The bar compartment of a cabinet has one small battery lamp under its top. We want the rear wall to catch that light and look rich, like buttoned upholstery, at a modest cost.

The compartment is 676 mm wide and 384 high. The plywood back sheet is its rear wall. Shelves and their supports end 8 mm in front of that sheet, and the lining goes in before the top is fitted. It carries nothing, but it must wipe clean of splashed drinks. We need 200 a year.

Real upholstery would stain and take handwork. A formed plastic sheet gives the same look and wipes clean. At 200 a year, vacuum forming over one routed tool is in scale, where an injection mould this size is not. I use 1 mm polystyrene in a gold colour.

The pattern is diamonds 90 mm wide and 57 high, each a shallow cushion that slopes in several directions and so catches the lamp somewhere. At the corners sit small buttons, 4 mm across and 0.6 high. Everything tapers toward the front, with no undercut, so the sheet comes straight off the tool.

The cushions' crowns stand 6.8 mm from the back sheet, which leaves 1.2 mm to the shelves. The flats between them touch the sheet and take the glue. Trimmed to 675 x 383 mm, the lining has 0.5 mm of room on each side.

The part in CadQuery (millimetres):

```python
"""Lining."""

from math import ceil
import cadquery as cq

UPPER_H = 384
BAR_W = 676
QUILT_W, QUILT_H, QUILT_RISE, QUILT_FLAT, BUTTON, BUTTON_H, LINING_T = 90, 57, 3.5, 1.2, 4, 0.6, 1
Z = cq.Vector(0, 0, 1)
LINING_W, LINING_H = BAR_W - 1, UPPER_H - 1


def cushion(lift, floor):
    """One diamond cushion that rises from buttoned tufts at z = lift, solid down to floor."""
    u, v = cq.Vector(QUILT_W / 2, QUILT_H / 2, 0), cq.Vector(QUILT_W / 2, -QUILT_H / 2, 0)
    tufts = [(QUILT_W / 2, 0), (0, QUILT_H / 2), (-QUILT_W / 2, 0), (0, -QUILT_H / 2)]

    # the crown is one parabola carried along another, without turning
    start = cq.Vector(-QUILT_W / 2, 0, lift - QUILT_FLAT)
    profile, path = [
        cq.Wire.assembleEdges([cq.Edge.makeBezier([start, start + side * 0.5 + Z * (2 * QUILT_RISE), start + side])])
        for side in (u, v)
    ]
    crown = cq.Solid.sweep(profile, [], path, makeSolid=False, mode=u.cross(Z)).Faces()[0]
    body = cq.Solid.extrudeLinear(crown, Z * (-10 * QUILT_RISE))

    above = cq.Workplane("XY", origin=(0, 0, floor)).rect(2 * QUILT_W, 2 * QUILT_H).extrude(10 * QUILT_RISE)
    diamond = cq.Sketch().polygon(tufts + tufts[:1])
    base = cq.Workplane("XY", origin=(0, 0, floor)).placeSketch(diamond).extrude(lift - floor)
    bounds = cq.Workplane("XY", origin=(0, 0, floor)).placeSketch(diamond).extrude(10 * QUILT_RISE)
    button = cq.Solid.makeCone(BUTTON / 2, BUTTON / 4, BUTTON_H)
    buttons = (
        cq.Workplane("XY", origin=(0, 0, lift))
        .pushPoints(tufts)
        .eachpoint(lambda loc: button.moved(loc))
    )
    return cq.Workplane(obj=body).intersect(above).union(base).union(buttons).intersect(bounds)


def tiled(cell, width, height):
    """Copies of one diamond, side by side, trimmed to a rectangle."""
    nx, ny = ceil(width / QUILT_W), ceil(height / QUILT_H)
    cells = [
        cell.translate((i * QUILT_W / 2, j * QUILT_H / 2, 0)).val()
        for i in range(-nx, nx + 1)
        for j in range(-ny, ny + 1)
        if (i + j) % 2
    ]
    sheet = cells[0].fuse(*cells[1:], glue=True).clean()
    return cq.Workplane(obj=sheet).intersect(cq.Workplane("XY").box(width, height, 20 * QUILT_RISE))


cell = cushion(LINING_T, -LINING_T).cut(cushion(0, -2 * LINING_T))

result = tiled(cell, LINING_W, LINING_H)
```
